Hired grippers come back mixed together, so each needs a marking that tells the workshop its type and air pressure. Datum: centre of the gripper's rear edge on its upper face; x forward, y across; sizes in mm.

- Surface: flat, hard anodised aluminium, degreased before fitting.
- Free area: between the countersinks of the rear screw holes, which end at x 7.4, and that of the front one, which starts at x 33.1. The flat ends at y ±18.2.
- Thickness: at most 0.3, since the gripper works in narrow gaps.
- Exposure: plastic dust, grease, wiping with cleaner, air at up to 60 °C.
- No load beyond handling.
- 600 a year.

The marking has to survive grease and wiping, which paper would not, so I choose white self-adhesive polyester film, left blank for printing. It is 0.1 mm thick and adds next to nothing to the gripper's height. Engraving would also last, but it would cut through the anodised layer or need a step before it.

A 20 mm square centred at x 20 runs from x 10 to x 30. That leaves 2.6 mm along x to the rear countersinks and 3.1 mm to the front one, so screws and their burrs do not lift its edge.

The corners have a radius of 1 mm, because sharp ones peel first when the face is wiped. The outline is cut on a simple steel-rule die.

The part in build123d (millimetres):

```python
"""Label. The origin is the centre of its glued face, at x 20, y 0 from the gripper's rear edge; z points up, away from the gripper."""

from build123d import *

LABEL_W = 20
LABEL_R = 1
LABEL_T = 0.1

with BuildPart() as label:
    with BuildSketch():
        RectangleRounded(LABEL_W, LABEL_W, LABEL_R)
    extrude(amount=LABEL_T)

result = label.part
```
